- Joins a drone's removable arm to its hull; 160 a year. Positions run along the arm from the socket's mouth, outward positive.
- Socket in the hull: bore 45 mm from -13 to -51, with a shoulder facing outward at -11.
- A threaded collar, bore 48.1, stays on this part. Tight, it reaches from -8 to 9 and presses inward at -8. It must not shake loose.
- Arm: bore 46.3 from 9.3 to 27.8, bonded on. Inside it a boss 43.2 across reaches in to -7. A 3 mm lock pin enters it from below at 18.3.
- A 3 mm key pin stands in the socket, 19 off the axis, reaching out to -36. It is level with the axis, to the left on two of a drone's arms and to the right on the other two.
- An electrical plug on a plate closes the inner end at -44, on three M2.5 screws at 19.4 radius. Its leads pass through.
- Rotor thrust: 43 N, 374 out. Rain must not reach the plug.

Stress is no issue: 43 N x 372 mm on the neck's thinnest section, 46.4 outside and 43.5 inside, gives 7 MPa. Fit is what counts, so I turn it from 6061 tube, with pilot, flange and seal groove in one chucking.

The pilot is 44.95 mm, 0.05 under the bore. It is relieved to 44 in the middle, so that it bears on a land at each end and slides in without jamming. A 3 mm flange, 51 across, is clamped between shoulder and collar. It also keeps the collar from coming off, since the arm closes the other side.

An O-ring on the pilot is squeezed by 20 % and keeps water from the plug. A second one under the collar drags on it against shaking loose.

The inner end keeps a 4 mm floor for the plate's screws and the key's hole. A 3.1 mm hole through both walls of the sleeve takes a pin that sets the arm upright and backs up the glue.

The model, in build123d:

```python
"""Arm spigot."""

from build123d import *

PLAY = 0.3  # between the tight collar and the arm
COLLAR_W = 9
SOCKET_SEAT = 11
PILOT_D, PILOT_END, FLANGE_D, FLANGE_T, NECK_D, SLEEVE_D, SLEEVE_L = 44.95, 44, 51, 3, 48, 46, 18
SPIGOT_BORE = 41.5
SLEEVE_BORE = 43.5
NOSE_BORE = 33
NOSE_L = 4
PILOT_WAIST = (44, -31, -17)  # the pilot bears on a land at each end
PLATE_SCREW_R = 19.4
GROOVE_W = 1.5
SEAL_AT = -35
SEAL_ROOT = 43.4
DRAG_AT = 2
DRAG_ROOT = 46.4
KEY_D = 3
KEY_R = 19
LOCK_PIN_AT = 9
LOCK_HOLE = 3.1
COLLAR_END = FLANGE_T - SOCKET_SEAT
ARM_FACE = COLLAR_W + PLAY
RING_GROOVES = {"seal": (SEAL_ROOT, SEAL_AT), "drag ring": (DRAG_ROOT, DRAG_AT)}
SPIGOT_NOSE = [(PILOT_D - 1, -PILOT_END), (PILOT_D, 1 - PILOT_END), (PILOT_D, -SOCKET_SEAT), (FLANGE_D - 0.6, -SOCKET_SEAT), (FLANGE_D, 0.3 - SOCKET_SEAT), (FLANGE_D, COLLAR_END)]
SPIGOT_TAIL = [(SLEEVE_D - 1, ARM_FACE + SLEEVE_L), (SLEEVE_D, ARM_FACE + SLEEVE_L - 0.5), (SLEEVE_D, ARM_FACE), (NECK_D - 0.6, ARM_FACE), (NECK_D, ARM_FACE - 0.3), (NECK_D, COLLAR_END), (FLANGE_D, COLLAR_END)]
SPIGOT_IN = [(SLEEVE_BORE + 0.4, ARM_FACE + SLEEVE_L), (SLEEVE_BORE, ARM_FACE + SLEEVE_L - 0.2), (SLEEVE_BORE, COLLAR_END), (SPIGOT_BORE, COLLAR_END - 2), (SPIGOT_BORE, NOSE_L - PILOT_END),
             (NOSE_BORE, NOSE_L - PILOT_END), (NOSE_BORE, -PILOT_END)]
LOW = (Align.CENTER, Align.CENTER, Align.MIN)
CUT = Mode.SUBTRACT
ALONG_X = Plane.YZ.location  # z of a turned piece along x
PLATE_SCREWS = PolarLocations(PLATE_SCREW_R, 3, 30).locations


def half_section(outline):
    """The sketch that is revolved about z, from (diameter, z) points."""
    with BuildSketch(Plane.XZ) as sketch:
        with BuildLine():
            Polyline(*[(d / 2, z) for d, z in outline], close=True)
        make_face()
    return sketch.sketch


def groove_section(root, middle, width, outside):
    return half_section([(root, middle - width / 2), (outside, middle - width / 2), (outside, middle + width / 2), (root, middle + width / 2)])


with BuildPart() as spigot:
    revolve(half_section([*SPIGOT_NOSE, *SPIGOT_TAIL[-2::-1], *SPIGOT_IN]), Axis.Z)
    for root, middle in RING_GROOVES.values():
        revolve(groove_section(root, middle, GROOVE_W, FLANGE_D), Axis.Z, mode=CUT)
    waist, start, end = PILOT_WAIST
    revolve(groove_section(waist, (start + end) / 2, end - start, FLANGE_D), Axis.Z, mode=CUT)
    with Locations((0, 0, -PILOT_END)):
        with Locations((0, KEY_R)):
            Cylinder(KEY_D / 2 + 0.05, NOSE_L, align=LOW, mode=CUT)
        with Locations(*PLATE_SCREWS):
            Cylinder(2.5 / 2, NOSE_L, align=LOW, mode=CUT)
    with Locations(Pos(0, 0, ARM_FACE + LOCK_PIN_AT) * ALONG_X):  # through both walls: the pin comes from below, whichever side the key is on
        Cylinder(LOCK_HOLE / 2, NECK_D, mode=CUT)

result = spigot.part
```
